Each of the 200 trucks built a year carries one navigation lidar of 0.76 kg, which must stand level and steady at a height of 296 mm. From the lidar's axis, with x toward the load, its base is 84 mm square with M5 threads at x ±32, y ±32; below it lies a round cable tray, 126 across, centred at x -35 with its top at z 287, which must stay free, and the deck at z 263 takes supports at x 25 and -60, y ±68.

The lidar's two rear threads lie over the cable tray, so posts can't stand under them. A flat plate bridges the tray and rests on four posts outside it.

It is 3 mm S235, 110 × 152 mm. Over the 136 mm between the posts the lidar's weight bends it by about 0.01 mm, so the scan plane stays level. The underside is at z 293. The lidar's button screws come from below, and their heads are 2.75 high, which still leaves about 3 mm over the tray.

The front edge ends flush with the lidar's base, and the other edges lie 8 mm beyond the posts' centres. All eight holes are 5.5 mm for M5. The lidar is screwed on first, and the plate then goes onto its posts from above, where the posts' four screws can be reached. Laser cutting finishes the shape without a bend, and zinc plating protects it.

The part in OpenSCAD (millimetres):

```openscad
// Lidar plate. X counts from the housing's load face, so the lidar's axis stands at x = -155; Z counts from the floor.

$fn = 96;

LIDAR_X = -155;
LIDAR_Z = 296;
LIDAR_BASE = 84;
LIDAR_BOLTS = 64;
LIDAR_PILLARS = [for (x = [-130, -215], y = [-68, 68]) [x, y]];
LIDAR_PLATE_T = 3;

eps = 0.01;

// A flat plate through the child outline; holes are [u, v, diameter].
module plate(thickness, holes = []) {
    difference() {
        linear_extrude(thickness) children();
        for (h = holes)
            translate([h[0], h[1], -eps])
                cylinder(d = h[2], h = thickness + 2 * eps);
    }
}

function grid_of(length, width) =
    [for (a = [-1, 1], b = [-1, 1]) [a * length / 2, b * width / 2]];

LIDAR_SCREWS = [for (p = grid_of(LIDAR_BOLTS, LIDAR_BOLTS)) [LIDAR_X + p[0], p[1]]];

back = LIDAR_PILLARS[3][0] - 8;
front = LIDAR_X + LIDAR_BASE / 2;
half = LIDAR_PILLARS[3][1] + 8;
corner_r = 6;

module outline() {
    offset(r = corner_r) offset(delta = -corner_r)
        translate([back, -half]) square([front - back, 2 * half]);
}

translate([0, 0, LIDAR_Z - LIDAR_PLATE_T])
    plate(LIDAR_PLATE_T, [for (p = concat(LIDAR_PILLARS, LIDAR_SCREWS)) [p[0], p[1], 5.5]])
        outline();
```
